A drive head swings in a wrist housing of 42.8 mm inner radius, and the housing's 48.5 mm wide slot must stay closed above the head at every angle, with cheeks standing 37.6 mm to each side of the middle. From the wrist's axis, the head's flat top lies 23 mm up, with M3 threads at 22 mm along the axis and 22.5 mm across it, in two opposite corners, and a lower drum of 42.3 mm radius ends 26 mm up. The piece also holds an encoder board, 22 mm square and 1.6 mm thick with holes 8.5 mm to each side of the middle, with its underside 25.5 mm up over the motor screw's magnet; ten a year.

Seen through the slot, the cap has to carry on the lower drum's round, so it is an arch of the same 42.3 mm radius, 0.5 mm inside the housing. It is 55 mm wide and laps the slot by about 3 mm on each side. Its edge stops 0.3 mm above the lower drum, so the two never fight over which one seats.

The cap seats on two bosses that stand on the head's top. Their M3 screws bear 4 mm above it, at the bottom of 6 mm wells, and stay below the round.

Two 5 mm posts come down from the arch to 27.1 mm, the board's upper side. The encoder is screwed under them before the cap goes on and so comes to its height over the magnet without a bracket. Posts, bosses and a 2.5 mm skin in one piece suit sintered PA12, and ten a year pay for no mould.

CAD program (build123d, mm):

```python
"""Drum cap."""

from build123d import *

CASE_Z = (-24, 23)
SCREW_TOP = 21
ENCODER_SCREW_X = 8.5
DRUM_CAP_SCREW = (22, 22.5)
HEAD_R = 42.3
HEAD_WALL = 2.5
HEAD_W = 55
HEAD_SPLIT = 26
BOARD_T = 1.6
X = Vector(1, 0, 0)
Z = Vector(0, 0, 1)
UP = (Align.CENTER, Align.CENTER, Align.MIN)
CUT = Mode.SUBTRACT
CLEARANCE = {3: 3.4, 4: 4.5, 5: 5.5, 6: 6.6, 8: 9, 10: 11}


def facing(at, way):
    return Location(Plane(at, z_dir=way))


def rod(d, at, way, length, mode=Mode.ADD):
    with Locations(facing(at, way)):
        Cylinder(d / 2, length, align=UP, mode=mode)


def block(x, y, z, mode=Mode.ADD):
    with Locations((sum(x) / 2, sum(y) / 2, sum(z) / 2)):
        Box(*[abs(span[1] - span[0]) for span in (x, y, z)], mode=mode)


def both(half):
    return -half, half


def across(face, x0, x1, mode=Mode.ADD):
    """Extrudes a face drawn in (y, z) from x0 to x1."""
    extrude(Plane.YZ.offset(x0) * face, x1 - x0, dir=X, mode=mode)


def disc(r):
    with BuildSketch() as face:
        Circle(r)
    return face.sketch


TAPPING_PILOT = {2.2: 1.7, 2.9: 2.3}
DRUM_CAP_SCREWS = [(side * DRUM_CAP_SCREW[0], side * DRUM_CAP_SCREW[1]) for side in both(1)]
ENCODER_Z, DRUM_CAP_SEAT = SCREW_TOP + 4.5, 4

with BuildPart() as cap:
    across(disc(HEAD_R) - disc(HEAD_R - HEAD_WALL), *both(HEAD_W / 2))
    block(both(HEAD_W), both(HEAD_W), (-HEAD_W, HEAD_SPLIT + 0.3), CUT)
    for place in DRUM_CAP_SCREWS:
        rod(8.5, (*place, CASE_Z[1]), Z, 20)
    for x in both(ENCODER_SCREW_X):
        rod(5, (x, 0, ENCODER_Z + BOARD_T), Z, 16)
        rod(TAPPING_PILOT[2.2], (x, 0, ENCODER_Z + BOARD_T), Z, 7, CUT)
    across(disc(HEAD_R), *both(HEAD_W / 2), Mode.INTERSECT)
    for place in DRUM_CAP_SCREWS:
        rod(CLEARANCE[3], (*place, CASE_Z[1]), Z, DRUM_CAP_SEAT, CUT)
        rod(6, (*place, CASE_Z[1] + DRUM_CAP_SEAT), Z, 20, CUT)

result = cap.part
```
